- The outer binding of a foil coil: holds the turns and the end bar together in a short circuit, and insulates the coil from its neighbour.
- Datum: coil axis and mid-height; front is -y.
- What it goes over: a pack 152 mm high, smooth but for steps at the front, reaching x = ±45.5, y = 62.7 and y = -85.1. Its edges are rounded to 2 mm.
- The pack is 11 mm thick at sides and rear. Inside it is a cooling duct that must stay open at both ends.
- A copper bar, 32 x 6 mm, lies in the pack's front between y = -79.1 and -85.1, and leaves downward. Its upper end stops 6 mm below the pack's top; the cast resin beside it stops 6 mm short of both ends.
- The next coil is 100 mm away in x. Keep at least 5.5 mm between them; air cools both.
- Clamping blocks press on its ends. Class F heat. 1,800 a year.

To hold the turns, the binding has to be tight before anything pushes on it. Glass banding tape, wound taut and half-lapped and then varnished, does that; a slipped-on sleeve would not.

The wall is 1 mm. The coil is then 93 mm wide, which leaves 7 mm of air to the next one.

The tape draws in over both edges by 10 mm. On an 11 mm pack this covers nearly the whole end, so the clamping blocks bear on tape, yet the duct's mouth stays open. Over the edges the outside radius is 3 mm: the pack's 2 plus the wall.

At the front, the lower lip has an opening of 32 x 6 mm, where the copper bar leaves. The upper lip is closed there and runs over the bar's end. Overall height is 154 mm.

With the resin 6 mm short of both ends, the tape would have nothing under it there, nor in the 6 mm above the bar's end. Wound taut, it would sink in. So I ask the resin's designer to bring it out by 6 mm at each end, flush with the pack's ends and over the bar's upper end, with its edges rounded to 2 mm like the rest. The binding is drawn to lie on resin of that shape, which has to be cured before taping.

The model, in build123d:

```python
"""Coil wrap. Glass banding tape, wound taut over the winding and the outer bar. It draws in over both edges and leaves the duct open."""

from build123d import *

LEG_W = 50
STACK = 80
TIE_T = 2.66
TIE_Y = STACK / 2 + TIE_T   # outer face of a tie plate
BAR_W, BAR_T = 32, 6
WEDGE_L = 150
WEDGE_TIP = 1
WEDGE_TAPER = 0.02
WEDGE_RISE = 30             # one wedge stands on the foot; the other is driven tight with this much travel to spare
WEDGE_BUTT = WEDGE_TIP + WEDGE_L * WEDGE_TAPER
WEDGE_ROOM = WEDGE_TIP + WEDGE_BUTT - WEDGE_RISE * WEDGE_TAPER
FORMER_W = LEG_W + 1
FORMER_R = 2.5
FORMER_T = 2
PAD_T = 13
TURNS, FOIL_H, FOIL_T, FOILS = 5, 140, 1, 2                 # two foils in hand, 2.4 A/mm2
FILM_T = 0.2                # class F aramid and polyester laminate between the turns
MARGIN = 6                  # insulation above and below the foil
DUCT_W = 7                  # air all round the former; it also keeps the foil out of the gaps' stray flux
NOSE, NOSE_R = 28, 17               # half width of the wrap's front, to its unrounded corners
SHOULDER, SHOULDER_R = 57, 40       # where its sides turn in toward the nose
WRAP_T, WRAP_R, WRAP_LIP = 1, 3, 10
BUILD = TURNS * (FOILS * FOIL_T + FILM_T)
COIL_H = FOIL_H + 2 * MARGIN
EYE_X, EYE_Y, EYE_R = (size + FORMER_T + DUCT_W for size in (FORMER_W / 2, TIE_Y, FORMER_R))
PAD_Y = TIE_Y + WEDGE_ROOM + FORMER_T + PAD_T / 2
START_Y = PAD_Y + PAD_T / 2 + BAR_T     # the foil starts on the inner bar and ends on the outer one
FINISH_Y = START_Y + BUILD
HANGING = (Align.CENTER, Align.CENTER, Align.MAX)


def rounded_outline(back, shoulder, nose):
    """A coil's plan, from the three corners of its right half, each as x, y and radius."""
    corners = [back, shoulder, nose]
    corners = [(-x, y, r) for x, y, r in corners] + corners[::-1]
    with BuildSketch() as plan:
        Polygon(*[(x, y) for x, y, _ in corners], align=None)
        for x, y, r in corners:
            fillet(plan.vertices().sort_by_distance((x, y))[0], r)
    return plan.sketch


def wrap_inside():
    """The tape's way round the last turn, the outer bar and its bedding."""
    x = EYE_X + BUILD
    return rounded_outline((x, EYE_Y + BUILD, EYE_R + BUILD), (x, -SHOULDER, SHOULDER_R), (NOSE, -FINISH_Y - BAR_T, NOSE_R))


inside = wrap_inside()
outside, mouth = offset(inside, WRAP_T), offset(inside, -WRAP_LIP)
with BuildPart() as coil:
    extrude(inside, amount=COIL_H / 2, both=True)
    fillet(coil.edges().filter_by(Plane.XY), WRAP_R - WRAP_T)
with BuildPart() as wrap:
    extrude(outside, amount=COIL_H / 2 + WRAP_T, both=True)
    fillet(wrap.edges().filter_by(Plane.XY), WRAP_R)
    add(coil.part, mode=Mode.SUBTRACT)
    extrude(mouth, amount=COIL_H, both=True, mode=Mode.SUBTRACT)
    with Locations((0, -FINISH_Y - BAR_T / 2, 0)):
        Box(BAR_W, BAR_T, COIL_H, align=HANGING, mode=Mode.SUBTRACT)

result = wrap.part
```
